- A small idler gear reverses the drive to one rotor of a toy helicopter. This part is its bearing, and keeps it from climbing out.
- Datum: the thrust face of the gear cover, z = 0, with the idler's axis upright; sizes in mm.
- Gear cover: nylon, with a through hole of 0.94 ± 0.03 from z = −2.25 to 0, open at the top with a lead-in.
- Idler: nylon, bore 1.1, from z = 0.05 to 3.15; it turns at 9,450 rpm in grease.
- Neighbouring gear teeth pass 1.5 from the axis above z = 1.85, and a wheel covers the place at z = 5.55.
- Load: with a rotor blocked, two tooth forces of 1.4 N each, at worst both the same way and 2.5 above the thrust face.
- Fitted from above, after the idler; never taken out.
- Quantity: 200,000 a year.

One diameter has to be tight in the cover and free in the idler. At 1.0 mm it is 0.06 mm over the cover's hole and 0.1 mm under the idler's bore. The shank is held to 0.015 mm each way, so even the largest hole grips it by 0.015 mm.

It stays smooth from end to end. A knurl for the press fit would have to pass through the idler's bore, and would spoil the surface it runs on.

The load bends it by at most 2.8 × 2.5 = 7 Nmm, or 7 / 0.098 = 71 MPa. That is little for stainless steel, but too much for a moulded plastic stub.

A head 1.8 mm across and 0.6 mm high keeps the idler down and leaves 0.6 mm to the passing teeth. The shank is 5.5 mm long, so the head stops 0.1 mm above the idler when the tip is level with the hole's lower end. Heading from wire makes head and shank in one stroke, with no waste.

The model, in build123d:

```python
"""Idler pin. Its head keeps the idler down.

Here z = 0 is the underside of the head, 3.25 above the gear cover's thrust face."""

from build123d import *

AXLE_D = 1
POINT = 0.15
PIN_L = 5.5
PIN_HEAD = (1.8, 0.6)


def pin_profile(length, head):
    """Half the section of a headed pin; the head stands on z = 0."""
    r, (head_d, high) = AXLE_D / 2, head
    return [(0, high), (head_d / 2 - 0.2, high), (head_d / 2, high - 0.2), (head_d / 2, 0), (r, 0), (r, POINT - length), (r - POINT, -length), (0, -length)]


length = PIN_L
head = PIN_HEAD

with BuildPart() as pin:
    with BuildSketch(Plane.XZ):
        Polygon(*pin_profile(length, head), align=None)
    revolve(axis=Axis.Z)

result = pin.part
```
